A robot's wrist swings on a shaft that is fixed in one cheek and stops short of the other. This part closes the second side: it supports that cheek and sets the play of the taper roller bearings.

Zero is the outer end of the near bearing's inner ring, outward positive. The ring has a 25 mm bore. The shaft, 25 mm thick, ends at 7 mm, and a shim of about 1 mm, 24 mm across, lies on its end. The part must press on the ring and on the shim together, and the shim is picked to suit. An M10 bolt comes through the shaft and reaches 20.5 mm. A lip seal for a 30 mm shaft runs from 2.5 to 9.5 mm. The cheek, bored 30 mm, lies from 11.5 to 26.5 mm, with a machined boss 75 mm across.

Half the wrist's load, about 1 kN, goes through here. Dirt must stay out. Quantity: 300 a year.

Everything hangs on one sleeve. Outside it is 29.97 mm, which fits the cheek's bore and gives the seal its track. Its end presses on the bearing's inner ring. Inside, a 25.2 mm bore 8 mm deep goes over the shaft's end, and its floor lands on the shim. A thinner shim lets the sleeve push the ring further in, and that takes out the play.

The M10 thread starts in this floor and is 15 mm deep; the bolt uses 12.5 mm of it. The hole stays blind, with about 4 mm of metal outside, so no dirt or water enters through it.

The head is 80 mm across and 7 mm thick and covers the boss. It stands 1 mm off the cheek on purpose: if it touched, the bolt would clamp the cheek and leave the bearing loose.

The sleeve's wall is only 2.4 mm thick at its end, and the chamfers leave a face 1.6 mm wide to press on the bearing, so I use 42CrMo4. Sleeve, bore and thread are turned in one chucking and run true to each other.

The model, in CadQuery:

```python
"""Pivot cap. The brief's zero lies at z = -38 here, and outward is -Z."""

import cadquery as cq

LEAD = 0.5  # lead-in of bores and shaft ends

M10_D, M10_PITCH = 10, 1.5
M10_CORE = round(M10_D - M10_PITCH + 0.01, 1)

TIP_BEARING_BORE, TIP_BEARING_WIDTH = 25, 15
TIP_SEAL_BORE = 30
TIP_CUP = 23
CHEEK_FACE = 64.5
PIVOT_CAP_D = 80
PIVOT_CAP = 7


def drill_depth(pitch, deep):
    return deep + 3 * pitch


def tapped(d, pitch, core, deep, z):
    """The cutter for a tapped blind hole down from height z, with the drill's point."""
    drill = drill_depth(pitch, deep)
    return (
        cq.Workplane("XZ", origin=(0, 0, z))
        .polyline([
            (0, 0),
            (d / 2, 0),
            (d / 2, -deep),
            (core / 2, -deep),
            (core / 2, -drill),
            (0, -drill - 0.3 * core),
        ])
        .close()
        .revolve(360, (0, 0, 0), (0, 1, 0))
    )


SLIDE = 0.03
TIP_CONE = TIP_CUP + TIP_BEARING_WIDTH
SHAFT_HEAD = CHEEK_FACE + PIVOT_CAP
SHAFT_END = -45
TIP_SHIM, CAP_GAP = (17, 24, 1), 1  # DIN 988; room between the cap and its cheek
CAP_FLOOR = SHAFT_END - TIP_SHIM[2]
CAP_THREAD = 15
JOURNAL_R = (TIP_SEAL_BORE - SLIDE) / 2

cap = (
    cq.Workplane("XY", origin=(0, 0, -SHAFT_HEAD - CAP_GAP))
    .circle(PIVOT_CAP_D / 2)
    .extrude(PIVOT_CAP)
    .faces("<Z").edges().chamfer(1)
    .faces(">Z").workplane()
    .circle(JOURNAL_R)
    .extrude(CHEEK_FACE + CAP_GAP - TIP_CONE)
    .faces(">Z").edges().chamfer(LEAD)
    .faces(">Z").workplane()
    .circle((TIP_BEARING_BORE + 0.2) / 2)
    .cutBlind(CAP_FLOOR + TIP_CONE)
    .faces(">Z").edges(cq.selectors.RadiusNthSelector(0)).chamfer(0.3)
    .cut(tapped(M10_D, M10_PITCH, M10_CORE, CAP_THREAD, CAP_FLOOR))
)

result = cap
```
